The removable front cover of a driverless truck needs its top. x is forward from the fork heel, y from the centre line, z from the floor.

The fixed rear cover ends at x = 220. Its roof is flat at z = 518 out to y = ±155, then falls to 485 at y = ±321, and the two should look like one. A ledge at z = 516 reaches forward from it to x = 233, for the front cover to rest on.

The front cover's wall, which this top closes, has its sides at y = ±322, corners of radius 87 about x = 243, y = ±235, and a bow to x = 359.5. A lidar stands through the roof: 90 square with corners of 30, centred at x = 279. It stays on the truck when the cover is pulled off forward. Indoor use; 300 a year.

The cover leaves forward while the lidar stays, so a closed hole would trap it. The opening is therefore a slot, open to the back: 92 wide, ending at x = 325 with corners of 31. That leaves 1 mm at the lidar's sides and front, and a bridge of 34 in front of it, which the wall below stiffens. Behind, the ledge ends 1 mm short of the lidar, but slot and ledge meet square where the lidar's corners are round. Each rear corner so leaves a hole that an 11 mm rod passes, and dust and small screws can fall in. This top can't close them, as it must slide past the lidar; a ledge that reaches round the corners would.

The sheet is 2 mm DC01, which folds cleanly and takes paint well. Two folds at y = ±155 continue the rear roof's flat crown and its slopes of about 11°. Its underside is then at 516, so the back edge lies on the ledge and needs no fastening there.

The outline follows the wall's outer face, so the weld runs along a flush edge that can be dressed before painting. The back edge is at x = 221.5: a seam of 1.5 hides small errors between the covers. Outline and slot are laser-cut in the flat blank.

CAD program (CadQuery, mm):

```python
"""Front roof."""

from math import atan2, cos, radians, sin, tan
import cadquery as cq

HEAD_W = 642
CORNER_X, CORNER_R, BOW, BOW_FLAT = 243, 86, 14, 5  # the front bows out by 14 degrees a side
BOW_R = (HEAD_W / 2 - CORNER_R) / sin(radians(BOW)) + CORNER_R - BOW_FLAT / tan(radians(BOW))
COVER_T, EAVES, CROWN, CROWN_Y = 2, 485, 518, 155
SEAM_X = 220
SEAM = 1.5
COVER_PLAY = 1  # the front cover's sides stand this far outside the rear cover's
ROOF_SLOPE = atan2(CROWN - EAVES, HEAD_W / 2 - CROWN_Y)
LIDAR_X = 279
LIDAR_W = 90
LIDAR_R = 30


def polar(r, angle, x=0, y=0):
    return x + r * cos(radians(angle)), y + r * sin(radians(angle))


def front_plan(x, grow=0):
    """The head's plan from x on the right, round the front, to x on the left."""
    side, r = HEAD_W / 2 + grow, CORNER_R + grow
    centre = (CORNER_X, CORNER_R - HEAD_W / 2)
    corner_mid = polar(r, -(90 + BOW) / 2, *centre)
    corner_end = polar(r, -BOW, *centre)
    bow_start = polar(BOW_FLAT, 90 - BOW, *corner_end)
    nose_x = bow_start[0] + (BOW_R + grow) * (1 - cos(radians(BOW)))
    return (
        cq.Workplane("XY")
        .moveTo(x, -side)
        .lineTo(CORNER_X, -side)
        .threePointArc(corner_mid, corner_end)
        .lineTo(*bow_start)
        .threePointArc((nose_x, 0), (bow_start[0], -bow_start[1]))
        .lineTo(corner_end[0], -corner_end[1])
        .threePointArc((corner_mid[0], -corner_mid[1]), (CORNER_X, side))
        .lineTo(x, side)
        .close()
    )


ROOF_END = (HEAD_W / 2 + 10, EAVES - 10 * tan(ROOF_SLOPE))


def under_roof(inset=0):
    """All that lies below the roof, so far in from its outer face."""
    end_y, end_z = ROOF_END[0], ROOF_END[1] - inset / cos(ROOF_SLOPE)
    crown_y, crown_z = CROWN_Y - inset * tan(ROOF_SLOPE / 2), CROWN - inset
    return (
        cq.Workplane("YZ")
        .polyline([
            (end_y, 0), (end_y, end_z), (crown_y, crown_z),
            (-crown_y, crown_z), (-end_y, end_z), (-end_y, 0),
        ])
        .close()
        .extrude(HEAD_W)
        .edges("|X").edges(">Z")
        .fillet(2 * COVER_T - inset)
    )


# open to the back, so that the cover slides off past the lidar
lidar_opening = (
    cq.Workplane("XY")
    .center(LIDAR_X + LIDAR_W / 2 + 1 - LIDAR_W, 0)
    .rect(2 * LIDAR_W, LIDAR_W + 2)
    .extrude(2 * CROWN)
    .edges("|Z")
    .fillet(LIDAR_R + 1)
)

roof = (
    under_roof()
    .cut(under_roof(COVER_T))
    .intersect(front_plan(SEAM_X + SEAM, COVER_PLAY).extrude(2 * CROWN))
    .cut(lidar_opening)
)

result = roof
```
